At the bottom of a prosthetic knee's shin, this adapter hands the wearer's load to a tube clamp and must let two 5 × 5 mm strain gauges, one in front and one behind, tell toe load from heel load. Heights count upward from its tip, which points down, with the front at −y: the clamp takes a standard male pyramid (15.6 mm over the flats at the tip, 10.5 mm high, 8° flanks) on a dome of 26 mm radius and 35 mm diameter, while the aluminium frame offers a 42 mm round seat whose face lies at 29.7 mm, with four M5 screws standing 5 mm out of it at (±8.8, −15) and (±8, 14). Water from a slot in the frame must drain at y = −14.5, the gauges' leads leave upward through silicone, which is poured over the gauges and fills the hollow they sit in up to the seat's face, the proof load is 2.25 kN on a line 100 mm in front of the axis, and the yearly need is 600.

Gauges need a place that strains evenly, and the strength has to survive it. I put a short tubular neck between dome and flange, 23 mm outside and 17 mm inside. The proof load gives 225 N m / 838 mm³ = 268 MPa there, plus 12 MPa direct. On the bore's wall that is about 0.1 % of strain, a strong signal. It isn't quite even: the neck is 5.4 mm long, with 2.4 mm between its blends, so a 5 mm gauge averages over both ends, and each adapter has to be calibrated under a known load. The gauges sit inside the bore, away from knocks, and it opens upward for their leads.

Stainless 420 at about 40 HRC carries this and resists the clamp's set screws. The body is turned in one piece, then the four flanks are milled.

The flange is 41.85 mm across, for 0.15 mm of play in its seat, and 8 mm thick. Its M5 threads are blind and take the full 5 mm of screw. Tipping over the front edge pulls each rear screw with about 2.5 kN. A 2.5 mm hole drains the slot. Blends of 1.5 mm ease both ends of the neck, and the flange has two flats, 28 mm apart.

CAD program (FreeCAD, mm):

```python
"""Lower pyramid."""

import math
import FreeCAD as App
import Part
from FreeCAD import Vector

A = (-16.5, 455.5)  # the knee's upper front pivot (y, z); its height, SILL_Z and SENSOR_SEAT_Z count in the whole leg, where this part's tip is at TIP_Z
THIGH_LEAN = 10  # degrees that the knee's other pyramid, at its top, leans back
LEAD = 0.3  # lead-in of bores and shafts
PITCH = {1.6: 0.35, 2: 0.4, 2.5: 0.45, 3: 0.5, 4: 0.7, 5: 0.8, 6: 1, 8: 1.25}
SEAT_Z = 12.5
NOSE_Y = -14.2
SILL_Z = 246
SENSOR_SEAT_Z, SENSOR_PLAY, SENSOR_SCREW, SENSOR_SCREW_AT = 221, 0.15, (5, 30), ((8.8, -15), (8, 14))  # a driver reaches them from above, through the frame
SUMP_Y, SUMP_D = -14.5, 2.5  # the slot drains
PYRAMID_AF, PYRAMID_H, PYRAMID_FLANK, PYRAMID_ROUND, PYRAMID_CROWN, PYRAMID_BLEND = 15.6, 10.5, 8, 20, (5.5, 2), 2
DOME_D, DOME_NECK, DOME_DROP, DOME_R, DOME_RIM = 35, (9, 10), 15.3, 26, 1
KNEE_HEIGHT = 295
NECK_D, NECK_BORE, NECK_BLEND, SENSOR_FLANGE, FLANGE_AF = 23, 17, 1.5, (42, 8), 28  # the gauged neck
THIGH = App.Placement(Vector(0, *A), App.Rotation(Vector(1, 0, 0), -THIGH_LEAN))
PYRAMID_L = DOME_DROP + DOME_RIM
TOP_Z = THIGH.multVec(Vector(0, NOSE_Y, SEAT_Z + PYRAMID_L)).z
TIP_Z = round(TOP_Z - KNEE_HEIGHT, 1)
SIDES = (1, -1)
DOWN = Vector(0, 0, -1)


def tapped(at, d, depth, under):
    """A tapped bore, with the flat end of its drill below the thread."""
    thread = Part.makeCylinder(d / 2, depth, at, DOWN)
    core = Part.makeCylinder((d - PITCH[d]) / 2, depth + under, at, DOWN)
    return thread.fuse(core)


def lines(*points):
    return Part.makePolygon(list(points)).Edges


def arc(centre, start, end):
    """The short way round centre from start to end."""
    middle = (start - centre) + (end - centre)
    middle.normalize()
    return Part.Arc(start, centre + middle * (start - centre).Length, end).toShape()


SENSOR_SCREWS = [(s * x, y) for x, y in SENSOR_SCREW_AT for s in SIDES]
FLOOR_T = SILL_Z - SENSOR_SEAT_Z


def pyramid_turning(rest):
    """Half section of a pyramid on its dome before the flanks are cut: the tip at z = 0, pointing down; rest closes it."""
    r, (flat, drop) = PYRAMID_ROUND / 2, PYRAMID_CROWN
    tip, crown, shoulder = Vector(0, 0, 0), Vector(flat, 0, 0), Vector(r, 0, drop)
    neck = Vector(DOME_NECK[0], 0, DOME_NECK[1])
    rim = Vector(DOME_D / 2, 0, DOME_DROP)

    # centre of the dome's arc
    chord = rim - neck
    normal = Vector(-chord.z, 0, chord.x)
    normal.normalize()
    dome = (neck + rim) * 0.5 + normal * math.sqrt(DOME_R**2 - (chord.Length / 2) ** 2)

    # the blend touches the neck's side and the dome
    side = neck - shoulder
    side.normalize()
    out = Vector(side.z, 0, -side.x) * PYRAMID_BLEND
    offset = neck + out - dome
    along = offset.dot(side)
    reach = -along - math.sqrt(along**2 - offset.dot(offset) + (DOME_R + PYRAMID_BLEND) ** 2)
    blend = neck + out + side * reach
    on_neck = blend - out
    on_dome = dome + (blend - dome) * (DOME_R / (DOME_R + PYRAMID_BLEND))

    edges = lines(tip, crown, shoulder, on_neck)
    edges += [arc(blend, on_neck, on_dome), arc(dome, on_dome, rim)]
    edges += lines(rim, Vector(DOME_D / 2, 0, PYRAMID_L))
    edges += rest
    edges += lines(Vector(0, 0, PYRAMID_L), tip)
    return Part.Face(Part.Wire(edges))


FLANK_ROOT = (PYRAMID_AF / 2 - PYRAMID_H * math.tan(math.radians(PYRAMID_FLANK)), PYRAMID_H)


def pyramid(rest):
    """Each flank runs into the dome with a blend."""
    b = PYRAMID_BLEND
    top, bottom = Vector(-15, b, 0), Vector(-15, 0, -b)
    edges = [arc(Vector(-15, b, -b), top, bottom)]
    edges += lines(bottom, Vector(-15, 0, -15), Vector(-15, 12, -15), Vector(-15, 12, 0), top)
    cut = Part.Face(Part.Wire(edges)).extrude(Vector(30, 0, 0))
    cut.rotate(Vector(0, 0, 0), Vector(1, 0, 0), PYRAMID_FLANK)
    cut.translate(Vector(0, *FLANK_ROOT))

    turned = pyramid_turning(rest).revolve(Vector(0, 0, 0), Vector(0, 0, 1), 360)
    return turned.cut([cut.rotated(Vector(0, 0, 0), Vector(0, 0, 1), 90 * k) for k in range(4)])


SENSOR_END = SENSOR_SEAT_Z - TIP_Z
FLANGE_Z, FLANGE_R = SENSOR_END - SENSOR_FLANGE[1], (SENSOR_FLANGE[0] - SENSOR_PLAY) / 2

NECK_R, BLEND_R = NECK_D / 2, NECK_D / 2 + NECK_BLEND
LOWER_PYRAMID_REST = [
    *lines(Vector(DOME_D / 2, 0, PYRAMID_L), Vector(BLEND_R, 0, PYRAMID_L)),
    arc(Vector(BLEND_R, 0, PYRAMID_L + NECK_BLEND), Vector(BLEND_R, 0, PYRAMID_L), Vector(NECK_R, 0, PYRAMID_L + NECK_BLEND)),
    *lines(Vector(NECK_R, 0, PYRAMID_L + NECK_BLEND), Vector(NECK_R, 0, FLANGE_Z - NECK_BLEND)),
    arc(Vector(BLEND_R, 0, FLANGE_Z - NECK_BLEND), Vector(NECK_R, 0, FLANGE_Z - NECK_BLEND), Vector(BLEND_R, 0, FLANGE_Z)),
    *lines(
        Vector(BLEND_R, 0, FLANGE_Z),
        Vector(FLANGE_R, 0, FLANGE_Z),
        Vector(FLANGE_R, 0, SENSOR_END - LEAD),
        Vector(FLANGE_R - LEAD, 0, SENSOR_END),
        Vector(NECK_BORE / 2, 0, SENSOR_END),
        Vector(NECK_BORE / 2, 0, PYRAMID_L),
        Vector(0, 0, PYRAMID_L),
    ),
]
LOWER_PYRAMID_BORES = [tapped(Vector(*at, SENSOR_END), SENSOR_SCREW[0], SENSOR_SCREW[1] - FLOOR_T + 1.2, under=1.2) for at in SENSOR_SCREWS]
LOWER_PYRAMID_BORES.append(Part.makeCylinder(SUMP_D / 2, SENSOR_FLANGE[1] + 0.3, Vector(0, SUMP_Y, SENSOR_END), DOWN))

adapter = pyramid(LOWER_PYRAMID_REST)
flats = [Part.makeBox(20, 50, 20, Vector(s * (FLANGE_AF / 2 + 10) - 10, -25, FLANGE_Z - 1)) for s in SIDES]
adapter = adapter.cut(flats)

result = adapter.cut(LOWER_PYRAMID_BORES)
Part.show(result)
```
